Closes the rod end of an air cylinder. Depths run from its mounting face toward the barrel.

- Barrel: 63 bore, 68 outside, ends at 27.5; O-ring 60x2.
- Four nuts, 13.6 x 22.4, on a 56 square, just under the face; each presses inward with 8.75 kN. Their tie rods are 8 mm.
- Rod 20 f7, seal 20x30x11.2 with a 32 mm bead, bush 20x23x10.
- Cushion seal 38x7, lip at 33.5. A 28 mm piston boss reaches in to 10.7.
- Bumper on the face at 33.5: skirt 56.1 outside, 5 deep, ribs in to 45.4.
- One side: G3/8 fitting with 23 mm sealing face, and an M5x0.5 cushion needle, head 8.9, kept in by a circlip DIN 472 10x1.
- Bracket: 38 bore, d11 pilot, 12 thick.
- 15 bar proof, trapped cushion air to 42 bar; −10 to 60 °C; within 85 square.
- 30,000 a year; one moving side core.

So many faces at 30,000 a year suit a die casting in A380, machined only where something fits. Boss, seal seat and bush seat are turned together, so they share an axis; the boss then holds the cap while the spigot is turned.

The 23 mm sealing face, with 2.5 and 2 mm beside it, fills the 27.5 mm thickness. The port lies 9.5 mm off the axis and leaves 3.2 mm to the nearest nut well. The wells are 22.5 deep over a 5 mm floor, where each nut's seat of 77 mm² carries 113 MPa.

Drafted pockets between 3 mm ribs keep the walls even. The 60 mm groove on the spigot squeezes the 2 mm O-ring by 25%. A groove in the spigot's end grips the bumper. The boss is turned to 37.7, so 0.06 mm of powder coat brings it to 37.82, inside d11. It is 15 long, enough for the bracket.

The part in FreeCAD (millimetres):

```python
"""Front cap."""

import FreeCAD as App
import Part
from FreeCAD import Vector
from math import acos, asin, atan2, cos, degrees, hypot, pi, radians, sin, sqrt, tan

BORE = 63
LEAD_SLOPE = tan(radians(20))
EDGE = 0.5
CAP, CAP_T, CAP_R = 75, 27.5, 6
OUTER_DRAFT = 1
INNER_DRAFT = 2
RIM, RIB, RECESS, HUB_D, CORNER_D = 3, 3, 4, 39, 18
POCKET_DEPTH, POCKET_R, FLOOR_R = 21.5, 2, 1
SAVER_X, SAVER_Y, SAVER_L = -3.3, -27, 14.5  # a cored slot between needle and port
TIE_SQUARE, WELL_D = 56, 14  # the series' mounting square
WELL_DEPTH, TIE_HOLE = 22.5, 8.4  # milled seat round an ISO 273 fine hole
SPIGOT_D, SPIGOT_H, SPIGOT_LEAD = 62.9, 6, 0.8
SPIGOT_END, SPIGOT_NOSE = CAP_T + SPIGOT_H, SPIGOT_D - 2 * SPIGOT_LEAD * LEAD_SLOPE
GLAND_D, GLAND_W, GLAND_Z = 60, 2.7, CAP_T + 1.5  # for an O-ring 60 x 2
COLLAR_D, MOAT_D = 46, 56
DEEP_MOAT, DEEP_MOAT_ARC = 8.5, 74
CHAMBER_D, LIP_D, LIP_T, CUSHION_D, CUSHION_W = 30, 34, 2.5, 38, 7
CUSHION_Z = SPIGOT_END - LIP_T - CUSHION_W
FRONT_HAND = -1
PORT_D = 16.66
PORT_MOUTH = 17
PORT_SEAT_D, PORT_SEAT = 23, 1
PORT_X, PORT_Z, PORT_BOSS_D = 9.5, 14, 23
PORT_TAP, PORT_DRILL, PORT_DEPTH = 16.5, 15.25, 18.6  # 12.5 of full thread under the seat, then the tap's lead
PASSAGE_X, PASSAGE_D, PASSAGE_DEPTH = 7.5, 10, 32
PANEL_X, PANEL_W, PANEL_DEPTH = 28, 4, 0.5
PANELS = [(5, 7), (-5.5, 9)]  # distance from the cap's middle toward the mounting face, length
NEEDLE_X, NEEDLE_Z, NEEDLE_BOSS = -12, 19.5, 15
CLIP_BORE = 10
CLIP_GROOVE_D = 10.4
CLIP_GROOVE_W = 1.1
CLIP_LAND = 1
NEEDLE_BORE, NEEDLE_BORE_DEPTH, NEEDLE_LEAD_D = 9, 9.2, 9.8  # the cone seats well before the head bottoms
NEEDLE_M, NEEDLE_PITCH, NEEDLE_TAP_DEPTH = 5, 0.5, 16.3
SEAT_D, SEAT_DEPTH, BLEED_D, BLEED_X, BLEED_Y = 2.5, 19, 2, -13.8, -20.1
BOSS_D, BOSS_H = 37.7, 15  # a pilot, 38 d11 once it is coated; turning leaves a small step on the hub
SEAL_D = 30
SEAL_DEPTH = 11.5
BEAD_D, BEAD_W, BEAD_DEPTH = 32, 2, 3.5
BUSH_D = 23
FRONT_FLOOR = 8
SEAL_FLOOR = SEAL_DEPTH - BOSS_H
ORIGIN = Vector(0, 0, 0)
X, Y, Z = Vector(1, 0, 0), Vector(0, 1, 0), Vector(0, 0, 1)


def half_section(*corners):
    """The face of a round feature, from (diameter, z) corners."""
    points = [Vector(d / 2, 0, z) for d, z in corners]
    return Part.Face(Part.makePolygon(points + points[:1]))


def band(inner, outer, z, width):
    """The face of a plain ring or groove."""
    return half_section((inner, z), (outer, z), (outer, z + width), (inner, z + width))


def revolve(section):
    """The solid of a half section."""
    return section.revolve(ORIGIN, Z, 360)


def taper(length, angle):
    """What a diameter changes by over a drafted length."""
    return 2 * length * tan(radians(angle))


def drafted(rounds, depth):
    """A room that narrows upwards from z = 0.

    Its outline runs anticlockwise and tangent from round to round, each an (x, y, radius);
    the radius is negative where the outline is hollow.
    """
    inset = taper(depth, INNER_DRAFT) / 2

    def slope(x, y, r, angle):
        c, s = cos(angle), sin(angle)
        return Part.LineSegment(Vector(x + r * c, y + r * s, 0),
                                Vector(x + (r - inset) * c, y + (r - inset) * s, depth)).toShape()

    following = rounds[1:] + rounds[:1]
    normals = []  # of the outline, between each round and the next
    for (x1, y1, r1), (x2, y2, r2) in zip(rounds, following):
        lean = round((r1 - r2) / hypot(x2 - x1, y2 - y1), 9)
        normals.append(atan2(y2 - y1, x2 - x1) - acos(lean))

    faces = []
    for i, (x, y, r) in enumerate(rounds):
        start, end = normals[i - 1], normals[i]
        if r < 0:
            start, end = end, start
        turn = degrees((end - start) % (2 * pi))
        faces.append(slope(x, y, r, start).revolve(Vector(x, y, 0), Z, turn))
        x2, y2, r2 = following[i]
        run = Vector(x2 - x + (r2 - r) * cos(normals[i]), y2 - y + (r2 - r) * sin(normals[i]), 0)
        if run.Length > 1e-6:
            faces.append(slope(x, y, r, normals[i]).extrude(run))

    ends = []
    for z in (0, depth):
        rim = [e for f in faces for e in f.Edges if abs(e.CenterOfMass.z - z) < 1e-6]
        ends.append(Part.Face(Part.Wire(Part.sortEdges(rim)[0])))
    return Part.makeSolid(Part.makeShell(faces + ends))


def cored(room):
    """The room of a cast pocket: drafted, with a rounded floor."""
    middle = room.BoundBox.ZMax / 2
    return room.makeFillet(FLOOR_R, [e for e in room.Edges if e.BoundBox.ZMin > middle])


def cap_pockets(hand):
    """The recess and the ribbed pockets in a cap's outer face; hand is the side of the port."""
    # Where the corner rounds have their centres
    tie = TIE_SQUARE / 2
    side = CAP / 2 - RIM - POCKET_R
    off_rib = RIB / 2 + POCKET_R
    off_hub = HUB_D / 2 + POCKET_R
    off_corner = CORNER_D / 2 + POCKET_R
    side_end = tie - sqrt(off_corner ** 2 - (side - tie) ** 2)

    quarter = [(side, side_end, POCKET_R), (tie, tie, -CORNER_D / 2), (side_end, side, POCKET_R)]
    field = (quarter + [(-y, x, r) for x, y, r in quarter]
             + [(-x, -y, r) for x, y, r in quarter] + [(y, -x, r) for x, y, r in quarter])
    recess = drafted(field, RECESS)
    recess = recess.cut(Part.makeCone(HUB_D / 2, (HUB_D + taper(RECESS, INNER_DRAFT)) / 2, RECESS))
    recess = recess.cut(Part.makeCylinder(PORT_BOSS_D / 2, CAP / 2, Vector(hand * PORT_X, 0, PORT_Z), -Y))

    # The cell between the ribs at 0 and 45 degrees
    at_hub = asin(off_rib / off_hub)
    at_corner = 5 * pi / 4 + asin(off_rib / off_corner)
    cell = [
        (off_hub * cos(at_hub), off_hub * sin(at_hub), POCKET_R),
        (side, off_rib, POCKET_R),
        (side, side_end, POCKET_R),
        (tie, tie, -CORNER_D / 2),
        (tie + off_corner * cos(at_corner), tie + off_corner * sin(at_corner), POCKET_R),
        (off_hub * cos(pi / 4 - at_hub), off_hub * sin(pi / 4 - at_hub), POCKET_R),
        (0, 0, -HUB_D / 2),
    ]
    deep = cored(drafted(cell, POCKET_DEPTH))
    pockets = []
    for angle in (0, 90, 180):
        pockets.append(deep.rotated(ORIGIN, Z, angle))
        pockets.append(deep.mirror(ORIGIN, Y).rotated(ORIGIN, Z, angle))
    # shallow over the needle; the port fills the last cell
    shallow = cored(drafted(cell, NEEDLE_Z - NEEDLE_BOSS / 2)).rotated(ORIGIN, Z, -90)
    pockets.append(shallow if hand < 0 else shallow.mirror(ORIGIN, X))

    reach = SAVER_L / 2 - POCKET_R
    slot = [(hand * SAVER_X, SAVER_Y - reach, POCKET_R), (hand * SAVER_X, SAVER_Y + reach, POCKET_R)]
    pockets.append(cored(drafted(slot, POCKET_DEPTH)))
    return recess.multiFuse(pockets).removeSplitter()


def cap_body(hand, floor):
    """What stays as cast on both caps."""
    half = CAP / 2
    low = half - CAP_T * tan(radians(OUTER_DRAFT))
    cap = Part.makeWedge(-low, 0, -low, -half, -half, low, CAP_T, half, half, half)  # the port face stays square
    cap.rotate(ORIGIN, X, 90)
    cap = cap.makeFillet(CAP_R, [e for e in cap.Edges if e.BoundBox.ZLength > CAP_T / 2])
    cap = cap.cut(cap_pockets(hand))
    # Sunk panels beside the port
    for z, length in PANELS:
        corner = Vector(hand * PANEL_X - PANEL_W / 2, -CAP / 2, CAP_T / 2 + hand * z - length / 2)
        panel = Part.makeBox(PANEL_W, PANEL_DEPTH, length, corner)
        panel = panel.makeFillet(EDGE, [e for e in panel.Edges if e.BoundBox.YLength > PANEL_DEPTH / 2])
        cap = cap.cut(panel)
    # Spigot, with a moat for the bumper's skirt
    cap = cap.fuse(revolve(band(0, SPIGOT_D, CAP_T, SPIGOT_H))).removeSplitter()
    narrowing = taper(SPIGOT_H, INNER_DRAFT)
    moat = cored(revolve(half_section((COLLAR_D, 0), (MOAT_D, 0),
                                      (MOAT_D - narrowing, SPIGOT_H), (COLLAR_D + narrowing, SPIGOT_H))))
    middle, end_r = (MOAT_D + COLLAR_D) / 4, (MOAT_D - COLLAR_D) / 4
    first, last = radians(270 - DEEP_MOAT_ARC / 2), radians(270 + DEEP_MOAT_ARC / 2)
    sector = cored(drafted([  # deeper where port and needle make the metal thick
        (0, 0, MOAT_D / 2),
        (middle * cos(last), middle * sin(last), end_r),
        (0, 0, -COLLAR_D / 2),
        (middle * cos(first), middle * sin(first), end_r),
    ], DEEP_MOAT))
    from_end = App.Placement(Vector(0, 0, SPIGOT_END), App.Rotation(Y, 180)).toMatrix()
    cap = cap.cut(moat.transformed(from_end)).removeSplitter()
    cap = cap.cut(sector.transformed(from_end)).removeSplitter()
    # Cushion chamber
    chamber = revolve(half_section((0, floor), (CHAMBER_D - taper(CUSHION_Z - floor, INNER_DRAFT), floor),
                                   (CHAMBER_D + taper(SPIGOT_END - CUSHION_Z, INNER_DRAFT), SPIGOT_END),
                                   (0, SPIGOT_END)))
    chamber = chamber.makeFillet(FLOOR_R, [min(chamber.Edges, key=lambda e: e.CenterOfMass.z)])
    return cap.cut(chamber)


def bore(x, z, diameter, start, end):
    """A hole from the port face, between two depths."""
    return Part.makeCylinder(diameter / 2, end - start, Vector(x, start - CAP / 2, z), Y)


def countersink(x, z, mouth, diameter, start, angle):
    """The lead-in of a hole from the port face."""
    height = (mouth - diameter) / 2 / tan(radians(angle / 2))
    return Part.makeCone(mouth / 2, diameter / 2, height, Vector(x, start - CAP / 2, z), Y)


def end_cap(hand, floor):
    """A cap with the machining that both have."""
    cap = cap_body(hand, floor)
    # Lead-in and O-ring groove on the spigot
    cap = cap.cut(revolve(half_section((SPIGOT_D, SPIGOT_END - SPIGOT_LEAD), (SPIGOT_D, SPIGOT_END),
                                       (SPIGOT_NOSE, SPIGOT_END))))
    cap = cap.cut(revolve(band(GLAND_D, BORE, GLAND_Z, GLAND_W)))
    # Wells for the sleeve nuts
    well = Part.makeCylinder(WELL_D / 2, WELL_DEPTH)
    well = well.makeFillet(EDGE, [max(well.Edges, key=lambda e: e.CenterOfMass.z)])
    for x in (-TIE_SQUARE / 2, TIE_SQUARE / 2):
        for y in (-TIE_SQUARE / 2, TIE_SQUARE / 2):
            cap = cap.cut(well.translated(Vector(x, y, 0)))
            cap = cap.cut(Part.makeCylinder(TIE_HOLE / 2, CAP_T, Vector(x, y, 0)))
    # The cushion seal's groove, behind a lip
    cap = cap.cut(revolve(band(0, LIP_D, CUSHION_Z, CUSHION_W + LIP_T)))
    cap = cap.cut(revolve(band(0, CUSHION_D, CUSHION_Z, CUSHION_W)))
    port_x, needle_x = hand * PORT_X, hand * NEEDLE_X
    clip_end = CLIP_LAND + CLIP_GROOVE_W
    for hole in [
        bore(port_x, PORT_Z, PORT_SEAT_D, 0, PORT_SEAT),
        bore(port_x, PORT_Z, PORT_D, PORT_SEAT, PORT_TAP),
        countersink(port_x, PORT_Z, PORT_MOUTH, PORT_D, PORT_SEAT, 90),
        bore(port_x, PORT_Z, PORT_DRILL, 0, PORT_DEPTH),
        bore(hand * PASSAGE_X, PORT_Z, PASSAGE_D, 0, PASSAGE_DEPTH),
        bore(needle_x, NEEDLE_Z, CLIP_BORE, 0, CLIP_LAND),
        bore(needle_x, NEEDLE_Z, CLIP_GROOVE_D, CLIP_LAND, clip_end),
        bore(needle_x, NEEDLE_Z, NEEDLE_BORE, clip_end, NEEDLE_BORE_DEPTH),
        countersink(needle_x, NEEDLE_Z, NEEDLE_LEAD_D, NEEDLE_BORE, clip_end, 60),
        bore(needle_x, NEEDLE_Z, NEEDLE_M, 0, NEEDLE_TAP_DEPTH),
        bore(needle_x, NEEDLE_Z, NEEDLE_M - NEEDLE_PITCH, 0, SEAT_DEPTH),
        bore(needle_x, NEEDLE_Z, SEAT_D, 0, PASSAGE_DEPTH),
    ]:
        cap = cap.cut(hole)
    # Bleed from the trapped air to the needle
    return cap.cut(Part.makeCylinder(BLEED_D / 2, SPIGOT_END - NEEDLE_Z, Vector(hand * BLEED_X, BLEED_Y, NEEDLE_Z)))


cap = end_cap(FRONT_HAND, FRONT_FLOOR)
boss = Part.makeCylinder(BOSS_D / 2, BOSS_H, Vector(0, 0, -BOSS_H))
boss = boss.makeFillet(FLOOR_R, [min(boss.Edges, key=lambda e: e.CenterOfMass.z)])
cap = cap.fuse(boss).removeSplitter()
# Seats of the rod seal and the bush, each with a lead-in; the bush is pressed flush with the seal's floor
cap = cap.cut(revolve(half_section((0, -BOSS_H), (SEAL_D + 2 * EDGE, -BOSS_H), (SEAL_D, 2 * EDGE - BOSS_H),
                                   (SEAL_D, SEAL_FLOOR), (BUSH_D + EDGE, SEAL_FLOOR),
                                   (BUSH_D, SEAL_FLOOR + 2 * EDGE), (BUSH_D, FRONT_FLOOR), (0, FRONT_FLOOR))))
cap = cap.cut(revolve(band(0, BEAD_D, BEAD_DEPTH - BOSS_H, BEAD_W)))

result = cap.removeSplitter()
Part.show(result)
```
